Each of a mower's two driven wheels hangs on its own shaft, which takes torque from a gearbox and keeps the wheel's load away from it. Positions run outward from the mower's middle. The gearbox's socket, a 12.1 mm bore with flats 9.16 mm apart, spans 107.5 to 119.5. Two 12 x 24 x 6 bearings sit at 124 to 130 and 136.5 to 142.5, held outside between a shoulder and a circlip; their inner rings are 15.8 mm across. A lip seal runs on 12 mm from 145 to 151. The wheel's plastic hub, with flats 9.1 mm apart, spans 153 to 170 and is kept on by an M5 x 12 screw with a 1.2 mm washer. Peak torque is 4.5 N m, and 180 N may act on the wheel at 163. Wet grass and fertiliser get at the outer end; 80,000 a year.

Stainless 303 resists the wet and cuts well, which counts on a part turned from both ends. Flats are then milled from both sides and the journals ground for bearings and seal.

The bearings set the diameter of 12 mm. Under the outer one the wheel's load bends the shaft with 180 x 23.5 = 4.2 N m; divided by 170 mm³ that is 25 MPa, so strength is ample.

A collar of 14.5 mm fills the 6.5 mm between the bearings. It locates the shaft both ways and stays inside the 15.8 mm inner rings, so it rubs on nothing.

Flats 9 mm across carry the torque at both ends: 12 mm long in the gearbox, 17.1 mm in the softer hub. Where the outer flats begin, the shoulder stops the wheel. The shaft ends 0.1 mm beyond the hub, so the screw clamps its washer on steel and never creeps loose on plastic. The M5 thread is 13 mm deep.

CAD program (CadQuery, mm):

```python
"""Wheel shaft."""

import cadquery as cq

SIDES = (-1, 1)
BEARING = (12, 24, 6)
BEARING_Y = (124, 136.5)
SHAFT_Y, SHAFT_FLATS, SHAFT_COLLAR_D, HUB_Y, SOCKET_L = (108, 170.1), 9, 14.5, 153, 12

SHAFT_CHAMFER, SHAFT_THREAD, SHAFT_TAP_DEPTH, SHAFT_DRILL_DEPTH = 0.5, 5, 13, 16
SHAFT_COLLAR = (BEARING_Y[0] + BEARING[2], BEARING_Y[1])

r, (start, end), c = BEARING[0] / 2, SHAFT_Y, SHAFT_CHAMFER

shaft = (
    cq.Workplane("XY", origin=(0, 0, start))
    .circle(r)
    .extrude(end - start)
    .faces("|Z")
    .edges()
    .chamfer(c)
)

collar = (
    cq.Workplane("XY", origin=(0, 0, SHAFT_COLLAR[0]))
    .circle(SHAFT_COLLAR_D / 2)
    .extrude(SHAFT_COLLAR[1] - SHAFT_COLLAR[0])
)
shaft = shaft.union(collar)

for z0, z1 in ((start, start + SOCKET_L), (HUB_Y, end)):
    flats = (
        cq.Workplane("XY", origin=(0, 0, z0))
        .pushPoints([(s * (SHAFT_FLATS / 2 + 5), 0) for s in SIDES])
        .rect(10, 20)
        .extrude(z1 - z0)
    )
    shaft = shaft.cut(flats)

result = (
    shaft.faces(">Z")
    .workplane(origin=(0, 0, end))
    .cboreHole(SHAFT_THREAD - 0.8, SHAFT_THREAD, SHAFT_TAP_DEPTH, SHAFT_DRILL_DEPTH)
)
```
